When an axis of our robot reaches its end, a flag on the carriage interrupts a slotted light sensor. One flag design must serve two axes, 800 pieces a year.

Heights count from the sensor's foot. The fork's slot is 5 mm wide, its floor is at 3 and its tips are at 12; the light passes between 9.2 and 10. The carriage face that takes the flag looks at the sensor from a height of 13 on one axis and 16 on the other. It has two M3 threads 7 mm apart, in a line square to the travel, the nearer one 7.5 mm from the slot's middle. Looking along the travel towards the sensor, with the sensor's foot down, they lie left of the slot on the 13 mm axis and right of it on the 16 mm axis.

At the end of travel that line is still 22 mm short of the light on the first axis, and 2 mm short on the second. There is no load beyond starts and stops. The flag must be opaque and must not rust.

On the 13 mm axis only 1 mm separates carriage and fork tips. A foot of 0.91 mm sheet would pass the fork with 0.1 mm to spare, so the foot stays away from it and a tongue reaches ahead. The tongue ends 23 mm from the screws' line, which covers the light by 1 mm. On the other axis the upright part beside the foot, 5 mm ahead of the screws, does the work. The threads lie on the other side of the slot there, so the flag sits turned round and its tongue trails.

The height of 9 mm suits both. The tip runs 4 mm above the sensor's foot on one axis and 7 on the other, so it clears the slot's floor and lies below the light. The tongue is 7 mm deep. On the 13 mm axis it therefore covers 4 to 11 and shuts off the whole beam.

Stainless sheet needs no coat that could chip into the sensor. It is laser-cut and bent once. In the 5 mm slot it has 2 mm on either side.

The model, in build123d:

```python
"""Home flag.

z = 0 is the carriage face, and z points towards the sensor's foot. The screws' line is at x = 0, the slot's middle at y = 0.
"""

from collections import namedtuple
from functools import cache
from build123d import *

UP = (0, 0, 1)
DOWN = (0, 0, -1)
RIGHT = (1, 0, 0)
BACK = (0, 1, 0)
PITCH = {3: 0.5, 4: 0.7, 5: 0.8, 6: 1.0}
CLEARANCE = {3: 3.4, 4: 4.5, 5: 5.5, 6: 6.6}
COUNTERBORE = {3: 6.2, 4: 7.8, 5: 9.5, 6: 11}
DRILL_POINT = 0.3  # of the diameter
LEAD_IN = 0.3
Bore = namedtuple("Bore", "kind d depth blind head sink", defaults=(False, 0, 0))


def clear(m, depth, sink=0):
    """A clearance hole for a metric screw, counterbored sink deep."""
    return Bore("drill", CLEARANCE[m], depth, False, COUNTERBORE[m] if sink else 0, sink)


def pilot(bore):
    """Diameter and depth of the drill that goes before a tap or reamer."""
    if bore.kind == "tap":
        return round(bore.d - PITCH[bore.d], 1), bore.depth + 2 * PITCH[bore.d]
    return round(bore.d - 0.2, 1), bore.depth + 0.5


def moved(points, way, by):
    return [tuple(a + by * b for a, b in zip(p, way)) for p in points]


def spots(points, facing, lift=0):
    """Places on a face that looks along facing, lift above it."""
    return [Plane(p, z_dir=facing).location for p in moved(points, facing, lift)]


FLAG_T, FLAG_FOOT, FLAG_W = 0.91, 18.5, 10
HOME_FLAG = (28, 9, 7)
FLAG_SCREWS = [(0, -y, 0) for y in (7.5, 14.5)]


def prism(sketch, axis, start, end, mode=Mode.ADD):
    """Extrudes a sketch along x (drawn in y, z), along y (in x, z) or along z (in x, y)."""
    plane, way = {"x": (Plane.YZ.offset(start), RIGHT), "y": (Plane.XZ.offset(-start), BACK), "z": (Plane.XY.offset(start), UP)}[axis]
    extrude(plane * sketch, amount=end - start, dir=way, mode=mode)


def block(x0, x1, y0, y1, z0, z1, mode=Mode.ADD):
    with Locations(((x0 + x1) / 2, (y0 + y1) / 2, (z0 + z1) / 2)):
        Box(abs(x1 - x0), abs(y1 - y0), abs(z1 - z0), mode=mode)


def outline(*corners):
    with BuildSketch() as sketch:
        Polygon(*corners, align=None)
    return sketch.sketch


def turned(*profile, mode=Mode.ADD):
    """Revolves corners (radius, z) about z."""
    revolve(Plane.XZ * outline(*profile), axis=Axis.Z, mode=mode)


def folded(t, inside_r, *middle):
    """The section of a bent sheet, from the corners of its middle line."""
    with BuildSketch() as sketch:
        with BuildLine():
            FilletPolyline(*middle, radius=inside_r + t / 2)
        trace(line_width=t)
    return sketch.sketch


@cache
def cutter(bore):
    """The room of one hole, from z = 0 down."""
    r, bottom = bore.d / 2, -bore.depth
    if bore.sink:
        mouth = [(bore.head / 2, 0), (bore.head / 2, -bore.sink), (r, -bore.sink)]
    elif bore.head:
        mouth = [(bore.head / 2, 0), (r, r - bore.head / 2)]
    else:
        mouth = [(r + LEAD_IN, 0), (r, -LEAD_IN)] if bore.kind == "ream" else [(r, 0)]
    floor = [(0, bottom)]
    if bore.blind:
        d, depth = pilot(bore)
        floor = [(d / 2, bottom), (d / 2, -depth), (0, -depth - DRILL_POINT * d)]
    with BuildPart() as room:
        turned((0, 0), *mouth, (r, bottom), *floor)
    return room.part


def drill(table):
    """Cuts a hole table: rows of points, the way their face looks, and the bore."""
    for points, facing, bore in table:
        room = cutter(bore)
        with Locations(*spots(points, facing)):
            add(room, mode=Mode.SUBTRACT)


def flag(length, height, depth):
    with BuildPart() as vane:
        prism(folded(FLAG_T, FLAG_T, (-FLAG_FOOT, FLAG_T / 2), (0, FLAG_T / 2), (0, height)), "x", -FLAG_W / 2, FLAG_W / 2)
        block(FLAG_W / 2, length - FLAG_W / 2, -FLAG_T / 2, FLAG_T / 2, height - depth, height)
        drill([(FLAG_SCREWS, DOWN, clear(3, FLAG_T))])
    return vane.part


result = flag(*HOME_FLAG)
```
